Between neighbouring coils of a 400 V inverter-fed motor, this insulator keeps two phases apart. The coils leave a gap of about 0.77 mm along the slot's middle line. Measured from the motor axis, the slot runs from 44.8 to 66.9 mm; at its outer end there is a groove 5.4 mm wide in the steel, and the plastic cheeks of the coil formers end at about 65.8 mm. The coils are 118.2 mm long overall and stand out equally from both ends of the steel. The piece slides in endways after the coils are in place, and is then soaked in resin. The winding is switched off at 150 C. Twelve per motor make 18,000 a year.

A flat strip would part the coils but leave a short path round its edges to the steel. I make it an I-section: a 0.6 mm web in the 0.77 mm gap, with a 4.8 mm flange at each end of the slot. The outer flange laps behind the formers' cheeks, so a spark would have to creep round it.

The section is 22.0 mm high, which leaves 0.05 mm at each end of the slot for sliding in. Its length is 118.2 mm, so the phases stay parted over the coil ends too.

The section never changes, so it is extruded as an endless profile and cut to length. PPS-GF40 stands the 150 C winding and is stiff enough to push in from one end. Resin fixes it, so it needs no catches.

The model, in CadQuery:

```python
"""Slot liner."""

import math
import cadquery as cq

TEETH = 12
SHEET_T, SHEETS = 0.35, 272
STACK_L = SHEETS * SHEET_T
TOOTH_W, TOOTH_TIP, TOOTH_ROOT = 14, 44.5, 64  # tip and root measured along the tooth
LINER_T, LINER_W, LINER_PLAY = 0.6, 4.8, 0.05  # an I-section: the web parts two phases, the flanges lap behind the formers' cheeks
COIL_H = 11.5


def polar(radius, angle):
    return radius * math.cos(math.radians(angle)), radius * math.sin(math.radians(angle))


def spun(point, angle):
    """A point turned about the axis."""
    return polar(math.hypot(*point), math.degrees(math.atan2(point[1], point[0])) + angle)


HALF_PITCH = 180 / TEETH
SLOT_FLOOR = spun((TOOTH_TIP, TOOTH_W / 2), -HALF_PITCH)[0]
SLOT_ROOF = TOOTH_ROOT / math.cos(math.radians(HALF_PITCH)) + LINER_T + LINER_PLAY

floor, roof = SLOT_FLOOR + LINER_PLAY, SLOT_ROOF - LINER_PLAY
length = STACK_L + 2 * COIL_H

web = cq.Workplane("XY").center((floor + roof) / 2, 0).rect(roof - floor, LINER_T).extrude(length)
flanges = (
    cq.Workplane("XY")
    .pushPoints([(floor + LINER_T / 2, 0), (roof - LINER_T / 2, 0)])
    .rect(LINER_T, LINER_W)
    .extrude(length)
)
liner = web.union(flanges)

result = liner
```
